This pan carries the trays and cables of a 1U fibre patch enclosure and hangs from two rack ears. Datum: mid-width, front plane (y 0), underside (z 0); mm.

- Plastic tray rails lie against inner faces 212.4 from centre. Each has 2.9 screws at y 58, 265 and 325, z 15.05 and 28.55, and 3.1 pins at y 85 and 245, z 21.8. They grow up to 1.05 from the front screws.
- M3 ear screws need threads at y 105, 145, 185 and 225, z 11.8 and 31.8.
- Covers: inside faces 213.8 from centre and at z 42.4. The rear one has a sprung 4.4 hole each side to click on, y 365, z 12.
- Trays are up to 440 wide ahead of y 39.5; the lowest underside is at z 2.2.
- Twelve trunks enter over a trimmed edge at y 428 and are tied near y 390.
- M4 earth stud: right side, y 395, z 21.8.
- Loaded enclosure 7.3 kg; 4,000 a year.

The pan needs many holes and formed features but only three bends, so at 4,000 a year I punch it on a turret from 1.2 mm DC01, fold it and powder coat it. The nut holes and the earth point are masked.

The walls fill the space between rails and covers, leaving 0.2 outside for the coat. They start at y 41, behind the wide part of the trays, and stop 0.6 under the cover.

Rail holes are round at the front screws and front pin. The others are 6 x 3.4 slots, which give a 2.9 screw 1.55 each way for the 1.05 of growth. Clinch nuts go into 4.2 holes, since 1.2 sheet is too thin for a useful M3 thread.

A dimple 0.8 high on each wall enters the rear cover's sprung hole. Twelve bridges at 30 pitch are pressed up from the floor, with 2.3 of height beneath for a cable tie. The 7 mm rear lip stiffens the edge and takes the trim.

The part in CadQuery (millimetres):

```python
"""Base. Floor and side walls; the rear part takes the trunks and their slack."""

import cadquery as cq

HALF, DEPTH, HEIGHT = 215, 428, 43.6
T, R = 1.2, 1.2  # sheet, inside bend radius
BEND, MID = T + R, HEIGHT / 2
WALL_X, WALL_H, WALL_FRONT = HALF - T - 0.2, 41.8, 41  # the covers' flanges have room for the coat
WALL_IN = WALL_X - T
LIP_X, LIP_H = 210, 7  # rear flanges of the base and the rear cover
BRIDGE, BRIDGE_Y, BRIDGE_PITCH, BRIDGES = (22, 5, 3.5), 390, 30, 12  # bridges for the installer's cable ties
CLIP_Z = 12
DIMPLE_D, DIMPLE_H, DIMPLE_Y = 3, 0.8, 365
M4 = 4
STUD_Y = 395
EAR_HOLE_Y, EAR_PITCH, EAR_HOLE_Z = 145, 40, 10  # the ears can be set one pitch forward
M3_CLEAR = 3.4
NUT_HOLE = 4.2
EAR_HOLES = [(EAR_HOLE_Y + i * EAR_PITCH, MID + s * EAR_HOLE_Z) for i in range(3) for s in (-1, 1)]
WALL_NUTS = [(EAR_HOLE_Y - EAR_PITCH, z) for _, z in EAR_HOLES[:2]] + EAR_HOLES
TRAY_PITCH = 13.5
RAIL_SCREWS = [(y, s * TRAY_PITCH / 2) for y in (58, 265, 325) for s in (-1, 1)]  # the last two hold the rail with the covers off
RAIL_PINS = (85, 245)
WALL_HOLES = [(y, MID + z) for y, z in RAIL_SCREWS[:2]]
WALL_SLOTS, WALL_SLOT = [(y, MID + z) for y, z in RAIL_SCREWS[2:]], (6, M3_CLEAR)  # the rail grows with heat


def flanged(plane, start, corner, height):
    """The profile of a sheet with a flange. start: the sheet's free end; corner: the sharp outer corner of the bend."""
    return (
        plane.moveTo(start, 0)
        .lineTo(corner - BEND, 0)
        .tangentArcPoint((corner, BEND), relative=False)
        .lineTo(corner, height)
        .lineTo(corner - T, height)
        .lineTo(corner - T, BEND)
        .tangentArcPoint((corner - BEND, T), relative=False)
        .lineTo(start, T)
        .close()
    )


end = DEPTH - BEND
length, width, rise = BRIDGE

# the right half: floor, side wall and rear flange
body = flanged(cq.Workplane("XZ", origin=(0, end, 0)), 0, WALL_X, WALL_H).extrude(end - WALL_FRONT)
body = body.union(flanged(cq.Workplane("YZ"), WALL_FRONT, DEPTH, LIP_H).extrude(LIP_X))

# holes in the wall
wall = cq.Workplane("YZ", origin=(WALL_IN, 0, 0))
body = (
    body.cut(wall.pushPoints(WALL_HOLES + [(RAIL_PINS[0], MID)]).circle(M3_CLEAR / 2).extrude(T))
    .cut(wall.pushPoints(WALL_SLOTS + [(RAIL_PINS[1], MID)]).slot2D(*WALL_SLOT).extrude(T))
    .cut(wall.pushPoints(WALL_NUTS).circle(NUT_HOLE / 2).extrude(T))
)

# dimple
dimple = cq.Workplane(
    obj=cq.Solid.makeCone(
        DIMPLE_D / 2 + DIMPLE_H,
        DIMPLE_D / 2,
        DIMPLE_H,
        pnt=cq.Vector(WALL_IN, DIMPLE_Y, CLIP_Z),
        dir=cq.Vector(1, 0, 0),
    )
)
body = body.union(dimple.translate((T, 0, 0))).cut(dimple)

# tie bridges
bridge = (
    cq.Workplane("YZ", origin=(0, BRIDGE_Y, 0))
    .polyline([(-length / 2, 0), (length / 2, 0), (length / 2 - rise, rise), (rise - length / 2, rise)])
    .close()
    .extrude(width / 2, both=True)
)
for i in range(BRIDGES // 2):
    x = (i + 0.5) * BRIDGE_PITCH
    body = body.union(bridge.translate((x, 0, T))).cut(bridge.translate((x, 0, 0)))

body = body.mirror("YZ", union=True)

# the stud's hole, in the right wall only
stud_hole = cq.Workplane("YZ", origin=(WALL_IN, STUD_Y, MID)).circle(M4 / 2).extrude(T)

result = body.cut(stud_hole)
```
